Helium lines of stainless tube, 14 mm outside with an 8 mm bore, have to be joined to flat aluminium faces so that they can be taken off for service. Each face has a gas port of up to 8 mm in the middle and two M5 holes 30 mm apart, 15 mm either side of it. The hexagon bolts, 8 mm across flats, are tightened to 5 kN each, and their heads must stay clear of the tube. Pressure can reach 28 bar, and the joint has to stay tight for years. There are two such joints in a pump, so 800 parts a year.

Two bolts in line suggest a long, narrow flange, so it is milled from 304 flat bar: 44 × 24 mm with round ends, and 9 mm thick. Stainless steel can be brazed to the tube.

The tube enters a 14.1 mm socket, 6 mm deep, with 0.05 mm all round for the braze. It stops on a step, and an 8 mm bore carries on through without narrowing the line.

On the other face a recess, 15 mm wide and 1.5 deep, holds an 11 × 2 mm O-ring and squeezes it by 25%. At 28 bar the gas pushes on 177 mm² with 495 N, against 10 kN from the bolts, so the faces stay together.

The bolt holes are 5.5 mm. At 15 mm from the middle, the corners of the bolt heads stay about 3.4 mm from the tube.

The part in CadQuery (millimetres):

```python
"""Line flange."""

import cadquery as cq

CLEAR_5 = 5.5
SLIP = 0.1  # play of the tube in its brazed socket, on the diameter
LINE_D = 14
LINE_WALL = 3
LINE_SOCKET = 6
PAD_T = 9
PAD_W = 24
PAD_L = 44
PAD_PITCH = 30
PAD_SEAT = (15, 1.5)
LINE_BORE = LINE_D - 2 * LINE_WALL

seat_d, seat_depth = PAD_SEAT

result = (
    cq.Workplane("XY")
    .slot2D(PAD_L, PAD_W)
    .extrude(PAD_T)
    .faces(">Z")
    .workplane(origin=(0, 0, PAD_T))
    .cboreHole(LINE_BORE, LINE_D + SLIP, LINE_SOCKET)
    .rarray(PAD_PITCH, 1, 2, 1)
    .hole(CLEAR_5)
    .faces("<Z")
    .workplane(origin=(0, 0, 0))
    .circle(seat_d / 2)
    .cutBlind(-seat_depth)
)
```
